With the drone's top cover off, up to 101 V lies open on the deck. I want a cover that stops a dropped spanner or a finger and still lets us inspect the joints.

One guard covers the front half and one the rear. The halves mirror each other, and I'd like a single part number. Datum is a 12 mm antenna mast on the centreline, with x to the right and y toward the end of the aircraft. Its 44 mm head starts 92 mm above the deck. Live parts stand up to 48 mm above the deck. They reach from x -31 to 106 and out to y 202; between y 115 and 154 they also reach left to x -91. Insulating supports end 49 mm above the deck at x -4, y 128 and 188. The wall that they stand in is as high, from y 112 to 204.

Left of x -68, up to y 90, board leads rise straight up and need room. One more rises at x -54, y 30 in the rear half, and thin leads cross over both guards. It must not feed a fire, and comes off for service. 200 a year.

All supports end at one height, so a flat sheet lies on them all, and a flat sheet turned over is its own mirror image. The same blank therefore serves front and rear, with a skirt glued to opposite faces. That makes two part numbers and not the single one you'd like, since a flat part would let a finger in from the side.

It is 3 mm flame-retardant polycarbonate: clear for inspection, tough against a dropped tool, and an insulator. It is cut on a router, since a laser chars polycarbonate.

The main area runs from x -40 to 111 and from 0.5 to 208 mm along y, so the two guards meet with a 1 mm gap. From y 108 outward a wing widens it to x -96, over the live parts on the left. Before that the edge stays at -40, which leaves 28 mm to the rising board leads, and 14 mm to the middle of the one at x -54.

A half-round cut of 7.5 mm radius passes the mast with 1.5 mm to spare. Two 3.8 mm holes over the supports take tapping screws from above; 9.5 mm long, they bite 6.5 mm deep. With the batteries drawn, the screws out and the leads over the guard unplugged, it is raised 39 mm. The skirt's foot is then 1 mm above the live parts, and the sheet 1 mm below the antenna's head. It is drawn 25 mm outward, clear of the head, and lifted off. Corners are rounded by 5 mm, except where the two guards meet.

The sheet alone doesn't stop a finger, since its sides are open. Its inner edge also reaches 111.5 mm past the wall, over busbars whose tops lie 18 mm below it. At 1 mm thick, about 3 × 2350 MPa × (151 × 1³ / 12) mm⁴ × 18 mm / (111.5 mm)³ = 1.2 N would bend it onto them and open the gap between the halves, and a dropped spanner would do so too.

A skirt therefore hangs under the sheet. It is made of strips of the same polycarbonate, glued on edge with an adhesive made for it, since others can craze it. It ends 10 mm above the deck, and 7 and 6 mm above the avionics tray and a small fuse box that lie in its way. On the right it clears the live parts by 2 mm, and at the far end it clears the wall by 1 mm. Left of the wall nothing live lies beyond y 154, so there it crosses at y 166, where the leads still run straight.

Slots from below let the leads through. None is wider than 11 mm, but at the foot of an 11 mm slot a circle of (5.5² + 10²) mm² / 10 mm = 13 mm fits between its corners and the deck. A strip of the same polycarbonate, 30 × 10 × 3 mm, is therefore glued to the deck under each such slot: at x -24 in both halves, and at y 174 on the right of the front one. That leaves (5.5² + 7²) mm² / 7 mm = 11.3 mm, so a 12 mm test finger stays out. The thin lead that is crimped in with a battery's lead lies under it in the same slot. At the far right corner of the rear guard, the battery's leads and the fuse box leave no more than 10 mm open.

Two things are asked of the wiring's designer. The leads at x 38 and 52 must run straight out to y 225, as the two beside them do, and not turn at y 198 and 194. The battery lugs need shrink sleeves over their barrels, since one ends 2 mm inside the skirt, and a fingertip can reach that far through a slot.

The 3 mm sheet alone would take 31 N at the inner edge, but over 18 mm that is only 0.28 J, and a 250 g spanner that falls half a metre brings 1.2 J. So a rib between the busbars and three stands at the inner edge reach down to 0.5 mm above the deck. Between them the edge spans at most 55 mm. A strip 50 mm wide then has a stiffness of about 48 × 2350 MPa × (50 × 3³ / 12) mm⁴ / (55 mm)³ = 76 N/mm, and the spanner bends it by √(2 × 1200 N mm / 76 N/mm) = 5.6 mm. With the stands' 0.5 mm that is 6.1 mm, and the bolts on the busbars lie 10.5 mm below the sheet. A drop test on the first pair must still confirm it.

The model below is the rear guard. The front one is its mirror image but for the right side: there the battery's lead leaves through an 11 mm slot at y 174, and the skirt runs on to y 203, with its foot raised over the fuse box.

The model, in CadQuery:

```python
"""Busbar guard, as it lies in the rear half; z = 0 is the sheet's underside, 49 mm above the deck."""

import cadquery as cq

SIDES = (-1, 1)
TAPPING_HOLE = 3.8
LUG_Y = 122
BRANCH_SPAN = 36
CARRIER_Y = LUG_Y + BRANCH_SPAN
BARRIER_X = -4
GUARD_T = 3  # at 1, a push of about 1 N bends the inner edge onto the busbars
GUARD_SCREW_Y = 30
GUARD_SIZE = (-40, 111, 208)  # left, right and far edge; the skirt under them clears the live parts by at least 2
GUARD_WING = (-96, 108)
SKIRT_FOOT, RAISED_FOOT, STAND_FOOT, SLOT_TOP = -39, -25, -48.5, -5  # 10 over the deck; over the tray and the fuse box; 0.5 over the deck; top of the leads' slots
# Upright pieces and the cuts in them: x and y of the near left corner, then of the far right one
SKIRT = [(-40, 0.5, -37, 111), (-91, 108, -37, 111), (-96, 113, -93, 169), (-96, 166, -6.5, 169), (-5.5, 205, 104, 208), (108, 0.5, 111, 198)]
STANDS = [(-40, 0.5, -37, 15.5), (-5.5, 10, -2.5, 85), (50.5, 0.5, 53.5, 20.5), (108, 0.5, 111, 15.5)]  # the second is the rib between the busbars
LEAD_SLOTS = [*[(x - 3.5, 165, x + 3.5, 170) for x in (-84, -70, -56, -42)], (-29.5, 165, -18.5, 170), *[(x - 3.5, 204, x + 3.5, 209) for x in (10, 24, 38, 52)],
              (107, 71, 112, 75), (107, 188, 112, 199)]  # the last is for the rear battery's lead
RAISED = [(-92, 107, -66, 112), (79, 204, 105, 209)]  # over the avionics tray and the fuse box


def upright(boxes, top, foot):
    """Boxes between two heights, each from its two corners in plan."""
    return [
        cq.Workplane("XY", origin=(x0, y0, foot)).box(x1 - x0, y1 - y0, top - foot, centered=False)
        for x0, y0, x1, y1 in boxes
    ]


GUARD_SCREWS = [(BARRIER_X, CARRIER_Y + s * GUARD_SCREW_Y) for s in SIDES]


def guard_sheet():
    """One half, from the mast to just past the live parts."""
    (left, right, end), (wing, step) = GUARD_SIZE, GUARD_WING
    return (
        cq.Workplane("XY")
        .polyline([(left, 0.5), (right, 0.5), (right, end), (wing, end), (wing, step), (left, step)])
        .close()
        .extrude(GUARD_T)
        .edges("|Z")
        .edges("not <Y")
        .fillet(5)  # square where the guards meet, so that their skirts do too
        .cut(cq.Workplane("XY").circle(7.5).extrude(GUARD_T))
    )


piece = guard_sheet()
for box in upright(SKIRT, 0, SKIRT_FOOT):
    piece = piece.union(box)
for box in upright(LEAD_SLOTS, SLOT_TOP, STAND_FOOT) + upright(RAISED, RAISED_FOOT, STAND_FOOT):
    piece = piece.cut(box)
for box in upright(STANDS, 0, STAND_FOOT):
    piece = piece.union(box)

result = (
    piece.faces(">Z")
    .workplane(origin=(0, 0, GUARD_T))
    .pushPoints(GUARD_SCREWS)
    .hole(TAPPING_HOLE, GUARD_T)
)
```
